Inside a stepper motor's aluminium rear cover, soldered pins and lead joints face bare metal. A separate barrier must keep them apart if a joint stands high or a lead shifts.

- Datum: the cover's inner floor, centred on the shaft
- Flat floor: from radius 19.1 mm out to an octagon 48.9 mm across flats; beyond both edges the casting curves up
- Pin ends stand 2.2 mm off the floor, lead ties 1.5 mm; pins lie up to 25.2 mm from the axis, in the octagon's corners
- At most 48 V, and air near windings at up to 120 °C
- It must stay put while the motor is assembled over it
- 50,000 a year

Only 48 V has to be held off, so the barrier can be thin. Polyester film of 0.25 mm is enough, and takes little of the 1.5 mm under the lead ties. An adhesive back holds it to the floor during assembly.

The outline follows the flat floor: an octagon 48.6 mm across flats with a 38.5 mm bore. Both edges stop just short of the casting's curved corners, where the film would lift. The octagon's corners are rounded at R4 and still reach about 26 mm from the axis, past the outermost pins. A round ring inside the same flats would end at 24.3 mm and leave them uncovered.

A flat shape in film needs only a steel-rule die.

The model, in CadQuery:

```python
"""Insulating ring."""

import cadquery as cq

HOLLOW_R = 4
POLES = 8
FILM_T, FILM_FLATS, FILM_BORE = 0.25, 24.3, 38.5


ring = (
    cq.Workplane("XY")
    .polygon(POLES, 2 * FILM_FLATS, circumscribed=True)
    .extrude(FILM_T)
    .edges("|Z")
    .fillet(HOLLOW_R)
    .faces(">Z")
    .workplane()
    .hole(FILM_BORE)
)

result = ring
```
